Four of these carry the floating top of an optical table and keep floor vibration from it. Heights are from the lower seat.

- Seats: flat steel below, and a flat steel plate above that stands 147 mm up under the empty top. That plate may sink another 30 mm before it meets a stop.
- Each seat has a central steel cone: 60 mm across for the first 8 mm, then tapering to 30 mm at 34 mm high. The cones must centre the part.
- From 105 to 117 mm up, the part stands in a round hole of 186 mm, which it must not touch at rest.
- Load per part: 530 N empty, 3480 N full.
- The empty top must float at 12 Hz or lower, with the resonance damped and no separate damper.
- Years of standing load at 10 to 40 °C; changed by hand.
- 1200 a year, in matched sets.

Two limits bracket the stiffness. Allowing for rubber being 1.3 times as stiff in vibration, 12 Hz with 54 kg needs less than about 235 N/mm. Staying off the stop at 3480 N, with 25% creep and a pad 10% soft, needs more than about 147 N/mm.

I choose damped natural rubber of 40 to 45 Shore A, 160 mm across and 150 mm high. Its mean area of 14 400 mm² gives 1.5 × 14 400/150 = 144 N/mm. That is the soft end, 40 Shore A, and falls just short of the lower limit; end friction adds only about 1% on so tall a pad. At 45 Shore A the modulus is about 1.8 N/mm², which gives 1.8 × 14 400/150 = 173 N/mm. So the pad is ordered by stiffness, 170 N/mm within 10%, from the firm end of the range, to be tested. The empty top then squeezes it by 3 mm, down to the 147 mm asked for.

It is compression moulded. Solid rubber this thick cures unevenly, so twelve 16 mm holes break up the ring round the bore, leaving 17 mm inside and outside them. Half a degree of draft runs from mid-height to both ends, and opens the 60 mm bore to 61.3 mm, which slips over the cones. The 1.5 mm rounded edges have no sharp corner to tear.

The model, in build123d:

```python
"""Isolator pad at its free height; z = 0 is at mid-height, 75 mm above the lower seat."""

from build123d import *

PAD_D, PAD_BORE, PAD_H, PAD_R, PAD_DRAFT = 160, 60, 150, 1.5, 0.5
PAD_HOLES = 12
PAD_HOLE_D = 16
PAD_PCD = 110

with BuildPart() as p:
    with BuildSketch():
        Circle(PAD_D / 2)
    extrude(amount=PAD_H / 2, both=True, taper=PAD_DRAFT)
    with BuildSketch():
        Circle(PAD_BORE / 2)
        with PolarLocations(PAD_PCD / 2, PAD_HOLES):
            Circle(PAD_HOLE_D / 2)
    extrude(amount=PAD_H / 2, both=True, taper=-PAD_DRAFT, mode=Mode.SUBTRACT)
    fillet(p.faces().filter_by(Plane.XY).edges(), PAD_R)

result = p.part
```
